- Holds an oxy-fuel torch upright on a lifting ram. The operator must be able to free and reset the torch by hand.
- Datum: ram axis, underside of the ram's mounting face; y forward.
- Mounting face: 50 mm wide, 40 mm either way along y, with M8 threads reached from below at y ±25.
- Torch: 32 mm straight barrel, vertical, axis at y 169.
- A hose bracket, 50 mm wide, stands on top from y 72 to 120, with M6 screws at y 85, 11 mm either side.
- A pilot burner passes 52 mm to the left; its holder starts 70 mm below the datum.
- Tool load: 12 kg at the torch, with hoses.
- Radiant heat and spatter from below.
- Sixty a year.

The torch has to stay plumb and still come loose without a spanner. So the arm ends in a bored eye with a 2 mm slit through its nose, and a knob with an M8 stud draws the slit shut. The stud runs through a clear hole in one jaw into a thread in the other, 28 mm ahead of the torch axis. That leaves 7.5 mm of metal between it and the bore.

Depth is set by the grip: 40 mm holds the barrel over more than its own diameter. Bending is small. 12 kg acts 129 mm beyond the mounting face's edge, and 118 × 129 / (50 × 40² / 6) = 1.1 MPa.

The arm is milled from 6061-T6 flat bar, 50 × 249 × 40 mm, then bored and slit. Aluminium is light on the ram, doesn't rust, and carries heat away from the torch. The 9 mm walls beside the bore give as the slit closes. Two M6 threads, 15 mm deep, take the hose bracket.

The model, in FreeCAD:

```python
"""Flame clamp. The knob draws the slit shut on a 32 mm machine torch.

The ram axis is x = y = 0 and the mounting face z = 675. Forward is -y; left, seen from the front, is -x.
"""

import FreeCAD as App
import Part
from FreeCAD import Vector

PITCH = {3: 0.5, 4: 0.7, 5: 0.8, 6: 1, 8: 1.25, 10: 1.5, 12: 1.75}
CORE = {3: 2.5, 4: 3.3, 5: 4.2, 6: 5, 8: 6.8, 10: 8.5, 12: 10.2}
CLEAR = {3: 3.4, 4: 4.5, 5: 5.5, 6: 6.6, 8: 9, 10: 11, 12: 13.5}
ARM_Z = 675
TOOL_SCREWS = [(0, -25), (0, 25)]
FLAME_Y = -169
BARREL_D = 32
FLAME_ARM, FLAME_ARM_T, SLIT, KNOB = 50, 40, 2, (FLAME_Y - 28, ARM_Z - 20)
STAY_SCREWS = [(-11, -85), (11, -85)]
UP = Vector(0, 0, 1)
LEFT = Vector(-1, 0, 0)
RIGHT = Vector(1, 0, 0)


def holes(shape, places, way, d, depth):
    """Holes sunk from places on a face that looks toward way."""
    for p in places:
        shape = shape.cut(Part.makeCylinder(d / 2, depth, p, way * -1))
    return shape


def blind(shape, places, way, d, depth):
    """Holes that end in the point of a 118 degree drill."""
    shape = holes(shape, places, way, d, depth)
    for p in places:
        shape = shape.cut(Part.makeCone(d / 2, 0, 0.3 * d, p - way * depth, way * -1))
    return shape


def tapped(shape, places, way, m, depth):
    """Blind threads, drilled three pitches deeper."""
    shape = blind(shape, places, way, CORE[m], depth + 3 * PITCH[m])
    return holes(shape, places, way, m, depth)


def seats(shape, places, d, depth):
    """Bored seats with a lead-in."""
    shape = holes(shape, places, UP, d, depth)
    for p in places:
        shape = shape.cut(Part.makeCone(d / 2 - 0.5, d / 2 + 0.5, 1, p - UP, UP))
    return shape


nose, bottom = FLAME_Y - 40, ARM_Z - FLAME_ARM_T

arm = Part.makeBox(FLAME_ARM, 40 - nose, FLAME_ARM_T, Vector(-FLAME_ARM / 2, nose, bottom))
corners = [e for e in arm.Edges if e.BoundBox.ZLength > FLAME_ARM_T / 2]
arm = arm.makeFillet(4, corners)

arm = seats(arm, [Vector(0, FLAME_Y, ARM_Z)], BARREL_D, FLAME_ARM_T)
arm = arm.cut(Part.makeBox(SLIT, FLAME_Y - nose, FLAME_ARM_T, Vector(-SLIT / 2, nose, bottom)))
arm = holes(arm, [Vector(x, y, ARM_Z) for x, y in TOOL_SCREWS], UP, CLEAR[8], FLAME_ARM_T)
arm = tapped(arm, [Vector(x, y, ARM_Z) for x, y in STAY_SCREWS], UP, 6, 15)
arm = holes(arm, [Vector(FLAME_ARM / 2, *KNOB)], RIGHT, CLEAR[8], FLAME_ARM / 2)
arm = holes(arm, [Vector(-FLAME_ARM / 2, *KNOB)], LEFT, 8, FLAME_ARM / 2)

result = arm.removeSplitter()
Part.show(result)
```
